Two joints of a rover's arm need their motor centred on a strain wave gear. Four pieces a year.

The housing's web has a 28.00 mm bore. It is that wide because the gear's wave generator, 27 mm across, must pass through it with the motor. Zero is the web's motor side, positive toward the gear. The motor's face, 30 mm across, stops there against the web. It has a 9.99 mm boss, 2 mm long, and three M2 threads on a 23 mm circle.

The wave generator's 12.5 mm hub reaches back to 2.5 mm and its wide part to 7.3. Both turn at up to 250 rpm. Two M2 screws come in from outside through the housing, opposite each other, at 2.25 mm. They lie 30° round from a motor screw and end 11 mm from the axis.

The gear tolerates hardly any eccentricity. Holding torque is at most 0.17 N m. Motor and wave generator must come out without the rest of the gear.

The piece fills the ring between motor boss and web, and its only hard demand is concentricity. Turned from 7075, its 27.99 mm outside and 10 mm bore are cut in one setting, which leaves 0.01 mm of play at each fit.

It is 4.5 mm thick. That seats three M2 screws into the motor, whose 2 mm heads end at 6.5 and stay 0.8 mm short of the wave generator. A 15.5 mm recess starts at 2.1 mm: the turning hub has 1.5 mm round it and 0.4 behind, and the 2 mm boss ends just inside the bore.

Two tapped radial holes take the screws from outside, each with 3 mm of thread. They need to hold little. Against turning it is 0.17/0.028 = 6 N each. Toward the gear the motor's face rests on the web, but backward only the screws hold: braking a load of 17 N m, the 100 to 1 gear pushes its wave generator out with about 2 × 17/0.028 × 0.07 × tan 20° = 31 N, or 15.5 N each. Together that is 17 N each, and an M2 screw bears hundreds in shear. Undo those two and motor, adapter and wave generator slide out backward together, while the rest of the gear stays assembled. At the arm's lowest joint the foot surrounds the housing and hides the two screws, so there it comes off first.

The model, in FreeCAD:

```python
"""Large motor adapter. The web's motor side, which is the brief's zero, lies on z = -7; +z points toward the gear."""

import math
import FreeCAD as App
import Part
from FreeCAD import Vector

CLEAR = {1.6: 1.8, 2: 2.4, 2.5: 2.9, 3: 3.4, 4: 4.5}  # clearance holes, ISO 273
CLOSE = 0.01
LEAD = 0.4  # lead-in chamfers
EDGE = 0.2  # broken edges of thin walls


class LARGE:  # strain wave set 11
    plug_d = 12.5
    motor_pcd = 23
    web_bore = 28
    adapter_angle = 30


WEB_T = 7
PLUG_H = 4.5
ADAPTER_T, ADAPTER_SCREW = 4.5, 2  # a motor's adapter fills the web's bore, which the wave generator passes
MOTOR_BOSS = 10


def polar(r, angle):
    return r * math.cos(math.radians(angle)), r * math.sin(math.radians(angle))


def circle_of(pcd, n, start=0):
    return [polar(pcd / 2, start + k * 360 / n) for k in range(n)]


def on_top(points, z):
    """Places on a face that looks up."""
    return [(Vector(x, y, z), Vector(0, 0, 1)) for x, y in points]


def radial(r, angle, z):
    """A place on a round face, looking outward."""
    return Vector(*polar(r, angle), z), Vector(*polar(1, angle), 0)


def half_section(*corners):
    """A turned piece's section from (diameter, z) corners; a third number chamfers that corner."""
    points, spots = [], [Vector(c[0] / 2, 0, c[1]) for c in corners]
    for k, (corner, spot) in enumerate(zip(corners, spots)):
        if len(corner) > 2:
            for other in (spots[k - 1], spots[(k + 1) % len(spots)]):
                points.append(spot + (other - spot).normalize() * corner[2])
        else:
            points.append(spot)
    return Part.Face(Part.makePolygon(points + [points[0]]))


def drill(shape, places, d, depth):
    return shape.cut([Part.makeCylinder(d / 2, depth, origin, normal * -1) for origin, normal in places])


def adapter_screws(j, d):
    return [radial(d / 2, j.adapter_angle + turn, ADAPTER_T / 2 - WEB_T) for turn in (0, 180)]


j = LARGE

d, top, room, step = j.web_bore - CLOSE, ADAPTER_T - WEB_T, j.plug_d + 3, -PLUG_H - 0.4
section = half_section((MOTOR_BOSS, -WEB_T, LEAD), (d, -WEB_T, EDGE), (d, top, LEAD), (room, top), (room, step), (MOTOR_BOSS, step))
adapter = section.revolve(Vector(0, 0, 0), Vector(0, 0, 1), 360)
adapter = drill(adapter, on_top(circle_of(j.motor_pcd, 3), top), CLEAR[2], ADAPTER_T)
adapter = drill(adapter, adapter_screws(j, j.web_bore), ADAPTER_SCREW, j.web_bore / 2)

result = adapter
Part.show(result)
```
